What it does: joins a small lithium pouch cell to the controller chip above it, keeps the cell from rattling, and shields the pouch from a sharp solder joint.

Datum: on the cell's top face, under the middle of the controller, z up.

- Cell: 15 mm wide in x, with shoulders rounded from x = ±6. The top face runs from y = −8 to y = 6. It weighs 2.8 g and hangs from this part during assembly.
- Controller: 5 × 5 mm, centred, underside at z = 0.7.
- Circuit board: underside at z = 1.25.
- Solder joint: on the board's underside at (5.7, −0.9).
- The cell's leads pass beyond x = ±8; stay within ±7.5.
- Dry indoor use. We need 200,000 a year.

The gap under the chip varies with the cell, so the part must be soft and must stick on both faces. Self-adhesive foam does both, and a steel-rule die cuts it from strip in one stroke.

It is 1 mm thick. Under the controller that is squeezed by 0.3 mm, which presses the cell down and takes up its scatter. Beside the chip it still passes under the board with 0.25 mm to spare.

The hanging cell pulls with 0.027 N on the chip's 25 mm², about 1 kPa, which is little for an adhesive.

The solder joint sets the width: 13 mm reaches x = 6.5, which is 0.8 mm past the joint's centre. The length of 10 mm stays on the cell's flat top. Corners are rounded by 1 mm so that they don't start to peel.

CAD program (CadQuery, mm):

```python
"""Cell pad."""

import cadquery as cq

FOAM_W, FOAM_L, FOAM_T, FOAM_CORNER = 13, 10, 1, 1  # sticky on both faces and squeezed by 0.3 against the controller; it shields the pouch from the solder joint

pad = (
    cq.Workplane("XY")
    .rect(FOAM_W, FOAM_L)
    .extrude(FOAM_T)
    .edges("|Z")
    .fillet(FOAM_CORNER)
)

result = pad
```
